We need 800 of these a year, eight to a robot. They hold three horizontal plates apart in the base of a service robot, four in each storey, on a 204 mm square.

The clear distance between plates is 185 mm in both storeys. The bottom plate is 8 mm thick, the other two are 3 mm, and all have 9 mm holes for M8. At the middle plate, one pillar stands directly on another with the plate between them. Screws come in from below the bottom plate and above the top one; they reach up to 17 mm into the pillar.

The worst case is somebody leaning on a corner of the loaded tray: 93 N m fore and aft and 44 N m sideways on the stack, which is up to 340 N of pull or push in a pillar. A battery hoop's foot comes within 17 mm of the pillar's axis. Dry, indoors. The fitter must be able to stop the pillar turning while he tightens a screw.

At 800 a year the pillar should come from bar with as little cutting as possible. Hexagon bar, 17 mm across flats, already has the faces a spanner needs. It is sawn, then faced to 185 mm and tapped on the lathe. Free-cutting steel suits the two deep threads, and zinc plating protects it.

Both ends are alike, so a pillar fits either storey and either way up. Each has an M8 thread 20 mm deep, which takes the 17 mm screw reach with 3 mm to spare. In the middle of the stack, a stud through the plate joins two pillars.

The hexagon leaves 4.5 mm of steel round the M8 thread, and its corners reach 9.8 mm from the axis, clear of the hoop's foot at 17. A pull of 340 N is about 9 MPa in an M8 screw, so the spanner size and the seat on the plates decide the section, not strength.

CAD program (CadQuery, mm):

```python
"""Pillar."""

import math

import cadquery as cq

PITCH, TAP_DRILL = {3: 0.5, 4: 0.7, 5: 0.8, 6: 1.0, 8: 1.25}, {3: 2.5, 4: 3.3, 5: 4.2, 6: 5.0, 8: 6.8}
PILLAR_H = 185
PILLAR_AF = 17
PILLAR_THREAD = 20


def turned(*profile):
    """A round piece about z, from the (diameter, z) corners of its half section."""
    return (
        cq.Workplane("XZ")
        .polyline([(d / 2, z) for d, z in profile])
        .close()
        .revolve(360, (0, 0, 0), (0, 1, 0))
    )


def tapped_hole(d, depth):
    """A blind thread down from z = 0, with the tap drill's run-out and point under it."""
    core, floor = TAP_DRILL[d], -depth - 4 * PITCH[d] + 0.3 * TAP_DRILL[d]
    return turned((0, 0), (d, 0), (d, -depth), (core, -depth), (core, floor), (0, -depth - 4 * PITCH[d]))


hole = tapped_hole(8, PILLAR_THREAD)

pillar = (
    cq.Workplane("XY")
    .polygon(6, PILLAR_AF / math.cos(math.pi / 6))
    .extrude(PILLAR_H)
    .cut(hole.translate((0, 0, PILLAR_H)))
    .cut(hole.rotate((0, 0, 0), (1, 0, 0), 180))
)

result = pillar
```
